Design the ring that holds the magnets of an external-rotor motor and closes the magnetic circuit behind them. Heights are from its lower face. It sits in a turning carrier with a 90 mm bore, 14 mm deep, for an h8 outside.

Inside stand 42 evenly spaced flat magnets, 5 mm wide and 2.3 mm thick, from 2.25 to 13.75 mm high. Their backs lie 43.1 mm from the axis at the middle and 43.15 mm near the edges, and their end edges are rounded to 0.2 mm. They are slid in from above with adhesive and need a stop. Each sends up to 1.2 T across its width, half of it returning each way round the ring. The assembled rotor is lowered over an 81 mm stator and passes on 0.93 N m in a dry joint. Output is 10,000 a year.

The ring must carry flux as well as torque, so it is steel: S355 seamless tube, turned and then e-coated against rust. Bore and outside are cut in one chucking, because any runout between them would go straight into the air gap.

An 86.4 mm bore leaves 0.05 mm for glue and coat at the magnets' edges and 0.10 mm behind their middles. The wall is then 1.8 mm and carries at most 1.2 x 2.5 / 1.8 = 1.7 T. A 1.4 mm wall would have to carry 2.1 T, and the steel would saturate.

A lip 2.25 mm high stops the magnets at their height. Its 85 mm bore reaches 0.6 mm under their backs and still clears the stator by 2 mm all round. The corner above the lip has a 0.2 mm radius, no larger than the magnets' rounded edges, so they seat flat. Chamfers of 0.3 mm on the end faces' edges ease the ring into the carrier and the magnets into the bore.

CAD program (FreeCAD, mm):

```python
"""Rotor yoke."""

import FreeCAD as App
import Part
from FreeCAD import Vector

YOKE_D, YOKE_H, YOKE_BORE, CHAMFER = 90, 14, 86.4, 0.3  # outside: ISO 286 h8, for the joint's carrier
LIP_BORE, LIP_H, LIP_R = 85, 2.25, 0.2  # the magnets stand on this lip; a comb spaces them while the epoxy cures

outline = Part.makePolygon([
    Vector(YOKE_BORE / 2 - LIP_R, 0, LIP_H),
    Vector(LIP_BORE / 2, 0, LIP_H),
    Vector(LIP_BORE / 2, 0, CHAMFER),
    Vector(LIP_BORE / 2 + CHAMFER, 0, 0),
    Vector(YOKE_D / 2 - CHAMFER, 0, 0),
    Vector(YOKE_D / 2, 0, CHAMFER),
    Vector(YOKE_D / 2, 0, YOKE_H - CHAMFER),
    Vector(YOKE_D / 2 - CHAMFER, 0, YOKE_H),
    Vector(YOKE_BORE / 2 + CHAMFER, 0, YOKE_H),
    Vector(YOKE_BORE / 2, 0, YOKE_H - CHAMFER),
    Vector(YOKE_BORE / 2, 0, LIP_H + LIP_R),
])
bulge = LIP_R * (1 - 0.5 ** 0.5)
fillet = Part.Arc(
    Vector(YOKE_BORE / 2, 0, LIP_H + LIP_R),
    Vector(YOKE_BORE / 2 - bulge, 0, LIP_H + bulge),
    Vector(YOKE_BORE / 2 - LIP_R, 0, LIP_H),
).toShape()
section = Part.Face(Part.Wire(outline.Edges + [fillet]))
yoke = section.revolve(Vector(0, 0, 0), Vector(0, 0, 1), 360)

result = yoke
Part.show(result)
```
